The long side of a robot's pedestal needs a plate that braces its two posts. These are 100 mm square tubes with 8 mm walls, 855 mm tall, with 1,280 mm between their facing sides; a top plate lies across their upper ends. Two 8 mm webs under the robot meet this plate's inner face, 204 mm to either side of its middle. At worst one web presses down on it with 43 kN while the other lifts with 33 kN. A swivel overrun also pushes each post sideways with about 10 kN. With two to a pedestal, 800 are made a year.

Stiffness matters more than strength here, because any sway of the posts is magnified at the robot's tool. A plain rectangle of S235, laser-cut and welded to posts, webs and top plate, gives it cheaply.

The length is the gap, 1,280 mm. The depth is 560 mm down from the top plate, so only 295 mm of each post is left free to bend. Half that depth would leave 575 mm, and sway grows with the cube of the free length: 7.4 times as much.

At 8 mm the plate matches webs and post walls, so the weld size stays the same throughout. The webs' loads bend it with 7.5 kN m, which is 18 MPa, and shear it with 6 MPa between them.

The part in build123d (millimetres):

```python
"""Pedestal side."""

import math
from collections import defaultdict
from build123d import *

DRAFT = 1
PEDESTAL_L = 1500
POST = 100
PANEL_T = 8
PANEL_H = 560
POST_Y = PEDESTAL_L / 2 - 60


def outline(corners):
    """A face through corners (x, y), rounded corners (x, y, radius) and hubs, anticlockwise."""
    nodes = [(Vector(c[0], c[1]), *(*c[2:], 0, 0)[:2]) for c in corners]
    lines = []
    for (a, _, ra), (b, _, rb) in zip(nodes, nodes[1:] + nodes[:1]):
        way = (b - a).normalized().rotate(Axis.Z, math.degrees(math.asin((ra - rb) / (b - a).length)))
        out = way.rotate(Axis.Z, -90)
        lines.append([a + out * ra, b + out * rb, way])
    edges = []
    for (_, radius, round_), before, after in zip(nodes, lines[-1:] + lines, lines):
        back = radius * math.tan(math.radians(before[2].get_angle(after[2])) / 2)
        before[1], after[0] = before[1] - before[2] * back, after[0] + after[2] * back
        if radius or round_:
            edges.append(Edge.make_tangent_arc(before[1], before[2], after[0]))
    face = Face(Wire(edges + [Edge.make_line(a, b) for a, b, _ in lines]))
    return face if face.normal_at().Z > 0 else -face


def oblong(x0, x1, y0, y1, radius=0):
    return [(x0, y0, radius), (x1, y0, radius), (x1, y1, radius), (x0, y1, radius)]


def creases(solid):
    """The edges at which two faces meet at an angle."""
    faces = defaultdict(list)
    for face in solid.faces():
        for edge in face.edges():
            faces[edge].append(face)
    return ShapeList(e for e, f in faces.items() if len(f) == 2 and f[0].normal_at(e @ 0.5).get_angle(f[1].normal_at(e @ 0.5)) > 15)


def slab(axis, corners, low, high, edge=0, parting=None, within=None):
    """An outline drawn out along x, y or z from low to high: drafted from a parting, trimmed to a second view, its edges rounded."""
    plane, sign = {"x": (Plane.YZ, 1), "y": (Plane.XZ, -1), "z": (Plane.XY, 1)}[axis]
    start = low if parting is None else parting
    face = plane.offset(sign * start) * outline(corners)
    with BuildPart() as body:
        for end in {low, high} - {start}:
            extrude(face if sign * (end - start) > 0 else -face, abs(end - start), taper=0 if parting is None else DRAFT)
        if within:
            add(within, mode=Mode.INTERSECT)
        if edge:
            fillet(creases(body.part), edge)
    return body.part


def plate(corners, thick):
    add(slab("z", corners, 0, thick))


def centred(length, width, radius=0, at=(0, 0)):
    return oblong(at[0] - length / 2, at[0] + length / 2, at[1] - width / 2, at[1] + width / 2, radius)


with BuildPart() as side:
    plate(centred(2 * POST_Y - POST, PANEL_H), PANEL_T)

result = side.part
```
